This is the lower of two hub plates, 26 mm apart, in a 4.5 kg outdoor quadcopter; we need 20 a year, and each landing puts 290 N up on each leg, 108 mm outboard of its seat's centre. From the hub's centre, nose to -x, it takes arm clamps at radii 116 and 149 on the four 45 degree lines (two M3 screws 27 apart, a 3 mm pin between), leg screws M4 at (±20, ±115) and (±20, ±139), each driven from below into a 10 mm aluminium sleeve that is screwed to the upper plate too, M3 ties at (±46, ±66) and (±50, ±113), M3 tray posts at (±90, ±50), board supports at (-78, 0), (54, 0) and (92, ±19.5), and the camera's screws at (-124, ±9.5). Upper-plate M3 screws at (±66, ±45), (-128, ±18) and (-116, ±18) are driven from below, fingers must reach 14 mm motor plugs at radius 93 on the arm lines, and leads pass at (-91, -16) and (74, -30).

Everything here is a hole pattern in one plane, so a flat sheet does it: 1.5 mm aluminium 7075-T6, laser-cut and anodised, with no tooling to pay off over 20 pieces. The outline runs from the nose, 150 mm ahead of centre, to 147 mm out on each side.

A landing gives 290 N x 108 mm = 31 N m at each leg seat. Over screw rows 24 mm apart that is 1.3 kN a row, about 650 N for each M4 screw. This sheet can't take that moment alone: even spread over 100 mm of its width, it would bend at about 830 MPa, and 7075-T6 yields near 500. The sleeves bring in the upper plate, so that the moment becomes 31 N m / 27.5 mm = 1.1 kN of pull in this plate and of push in the other; never fly without them. The other screws get 3.4 mm and the clamp pins a closer 3.2 mm, because they locate the arms.

Board and camera need threads that the thin sheet can't hold, so those six holes are 4.2 mm for pressed-in fasteners. Eight 6 mm holes let a driver through to the upper plate. A 23 x 42 mm window at each motor plug leaves 14 mm for a finger on either side. Further windows pass the leads and save weight.

CAD program (CadQuery, mm):

```python
"""Bottom plate."""

import math
import cadquery as cq

PLATE = 1.5
M4_CLEAR = 4.5
CUT_CLEAR = 3.4
KEY_HOLE_D = 6  # lets a straight driver through one hub plate to a screw in the other
PIN_CLEAR = 3.2
CLINCH_D = 4.2
WINDOW_R = 4
LEG_Y = 127
SOCKET_BOLTS = (40, 24)
HUB_OUTLINE = [(108, 70), (123, 96), (96, 123), (28, 147)]  # one rear quarter
HUB_NOSE = [(-108, 46), (-150, 20)]
FORE_WINDOW, AFT_WINDOW = [(-61, 8), (-61, 28), (-72, 36), (-96, 36), (-96, 8)], [(84, 36), (72, 36), (61, 28)]  # one side of those in the bottom plate
LEG_WINDOW = [(14, 50), (26, 66), (26, 96)]  # one half
PLUG_WINDOW, PLUG_WINDOW_R = (23, 42), 97.5  # for a finger on each side of a motor's plug
ROOT_WINDOW = (19, 20)
BOTTOM_WINDOW = (80, 56)
LEG_TIES = (100, 226)  # they join the plates between legs and arms
ARMS = {"front left": (225, -1), "front right": (135, 1), "rear right": (45, -1), "rear left": (315, 1)}  # heading, sense of turning
CLAMP_PITCH = 27
HUB_CLAMPS = (116, 149)
DECK_POSTS = (132, 90)
PEDESTAL_X = -122
PEDESTAL_BOLTS = (12, 36)
BOARD_SCREWS = [(-78, 0), (54, 0), (92, -19.5), (92, 19.5)]
STACK_POSTS, TRAY_POSTS = (92, 132), (180, 100)
BRACKET_X = -138
BRACKET_SCREWS = [(14, -9.5), (14, 9.5)]  # behind the camera, where a driver reaches them from below


def corners(length, width, x=0):
    return [(x + i * length / 2, j * width / 2) for i in (-1, 1) for j in (-1, 1)]


def polar(r, angle, across=0):
    c, s = math.cos(math.radians(angle)), math.sin(math.radians(angle))
    return (r * c - across * s, r * s + across * c)


def both_sides(half):
    return half + [(x, -y) for x, y in reversed(half)]


HEADINGS = [heading for heading, _ in ARMS.values()]
HUB_BOLTS = [polar(r, heading, side * CLAMP_PITCH / 2) for heading in HEADINGS for r in HUB_CLAMPS for side in (-1, 1)]
HUB_PINS = [polar(r, heading) for heading in HEADINGS for r in HUB_CLAMPS]
HUB_TIES = corners(*STACK_POSTS) + corners(*LEG_TIES)
LEG_BOLTS = [(x, side * LEG_Y + y) for side in (-1, 1) for x, y in corners(*SOCKET_BOLTS)]
PEDESTAL_SCREWS, BRACKET_NUTS = corners(*PEDESTAL_BOLTS, PEDESTAL_X), [(BRACKET_X + x, y) for x, y in BRACKET_SCREWS]


def hub_plate():
    """The outline, windows and screw holes that both hub plates share."""
    leg_window = LEG_WINDOW + [(-x, y) for x, y in reversed(LEG_WINDOW)]
    return (
        cq.Workplane("XY")
        .polyline(both_sides(HUB_OUTLINE + [(-x, y) for x, y in reversed(HUB_OUTLINE)] + HUB_NOSE))
        .close()
        .extrude(PLATE)
        .polyline(leg_window)
        .close()
        .cutThruAll()
        .polyline([(-x, -y) for x, y in leg_window])
        .close()
        .cutThruAll()
        .polarArray(PLUG_WINDOW_R, 45, 360, 4)
        .rect(*PLUG_WINDOW)
        .cutThruAll()
        .polarArray(sum(HUB_CLAMPS) / 2, 45, 360, 4)
        .rect(*ROOT_WINDOW)
        .cutThruAll()
        .edges("|Z")
        .fillet(WINDOW_R)
        .pushPoints(HUB_BOLTS + HUB_TIES)
        .circle(CUT_CLEAR / 2)
        .cutThruAll()
        .pushPoints(LEG_BOLTS)
        .circle(M4_CLEAR / 2)
        .cutThruAll()
    )


windows = (
    cq.Workplane("XY")
    .rect(*BOTTOM_WINDOW)
    .polyline(FORE_WINDOW)
    .close()
    .polyline([(x, -y) for x, y in reversed(FORE_WINDOW)])
    .close()
    .polyline(both_sides(AFT_WINDOW))
    .close()
    .extrude(PLATE)
    .edges("|Z")
    .fillet(WINDOW_R)
)
plate = hub_plate().cut(windows)
for d, places in ((CUT_CLEAR, corners(*TRAY_POSTS)), (PIN_CLEAR, HUB_PINS), (CLINCH_D, BOARD_SCREWS + BRACKET_NUTS), (KEY_HOLE_D, corners(*DECK_POSTS) + PEDESTAL_SCREWS)):
    plate = plate.pushPoints(places).circle(d / 2).cutThruAll()

result = plate
```
